Two battery leads cross the body of a spraying drone between two plates and end in soldered joints on a circuit board. Something must hold them clear of the metal arm clamps and keep their weight off the solder.

Heights are from the lower plate's top face; x is from the centre line.
- Leads: 10 mm across, side by side at x = ±8, centres 39.5 mm up, running fore and aft. They are laid in from above.
- The upper plate, fitted later, has its underside at 46 mm.
- Clamp ears reach 33 mm up and come within 12 mm of the centre line on each side. Screw heads on them reach 37 mm up and come within 16.9 mm.
- The lower plate is 3 mm thick and can be drilled.
- Each lead weighs about 0.3 N here, so 1 N in a 3 g landing.
- Vibration from six rotors; dry, inside a cover.
- 300 a year.

The room decides the shape: narrow between the clamp ears, wider above them. A T does that. Its stem is 20 mm wide, 2 mm clear of each ear, and its 31 mm head starts 0.3 mm above the ears and passes between the screw heads.

Each lead lies in a 10.2 mm seat with an 8 mm throat above it, so the 10 mm insulation snaps in and stays. The head ends 0.3 mm under the upper plate, which then shuts both throats.

The part is 16 mm long. Two 2.3 mm holes in its foot, at x = ±5.5, take 2.9 mm tapping screws from under the lower plate. A 14 x 15 mm window goes through the stem.

I print it in PA12 powder. Nylon insulates and gives a little as the leads snap in, and 300 a year doesn't repay a mould.

The model, in CadQuery:

```python
"""Lead guide. The battery leads snap into it; it carries them clear of the arm clamps and takes their weight off the board. The lower plate's top face is at z = 522."""

import cadquery as cq

ARM_Z = 545
CLAMP_H = 23
CLAMP_EAR = 10
FLOOR_Z, ROOF_Z = ARM_Z - CLAMP_H, ARM_Z + CLAMP_H  # the inner faces of the two plates
BATTERY_PADS = [(-8, 28), (8, 28)]
MAIN_LEAD_D = 10
GUIDE_L, GUIDE_STEM, GUIDE_HEAD, GUIDE_THROAT, GUIDE_SCREW_X, MAIN_LEAD_Z = 16, 20, 31, 8, 5.5, 561.5


def mirrored(half):
    """An outline that is symmetric about its upright axis, from its right half."""
    return half + [(-x, z) for x, z in half[::-1]]


seat, top = MAIN_LEAD_D / 2 + 0.1, ROOF_Z - 0.3
chin = ARM_Z + CLAMP_EAR + 0.3

guide = (
    cq.Workplane("XZ")
    .polyline(mirrored([(GUIDE_STEM / 2, FLOOR_Z), (GUIDE_STEM / 2, chin), (GUIDE_HEAD / 2, chin), (GUIDE_HEAD / 2, top)]))
    .close()
    .extrude(GUIDE_L / 2, both=True)
)
leads = (
    cq.Workplane("XZ")
    .pushPoints([(x, MAIN_LEAD_Z) for x, _ in BATTERY_PADS])
    .circle(seat)
    .extrude(GUIDE_L, both=True)
    .pushPoints([(x, MAIN_LEAD_Z + MAIN_LEAD_D / 2) for x, _ in BATTERY_PADS])
    .rect(GUIDE_THROAT, MAIN_LEAD_D)
    .extrude(GUIDE_L, both=True)
)
window = (
    cq.Workplane("XY", origin=(0, 0, FLOOR_Z + 21.5))
    .box(GUIDE_STEM - 6, 2 * GUIDE_L, 15)
    .edges("|Y")
    .fillet(3)
)
screws = (
    cq.Workplane("XY", origin=(0, 0, FLOOR_Z))
    .pushPoints([(-GUIDE_SCREW_X, 0), (GUIDE_SCREW_X, 0)])
    .circle(2.3 / 2)
    .extrude(16)
)

result = guide.cut(leads).cut(window).cut(screws)
```
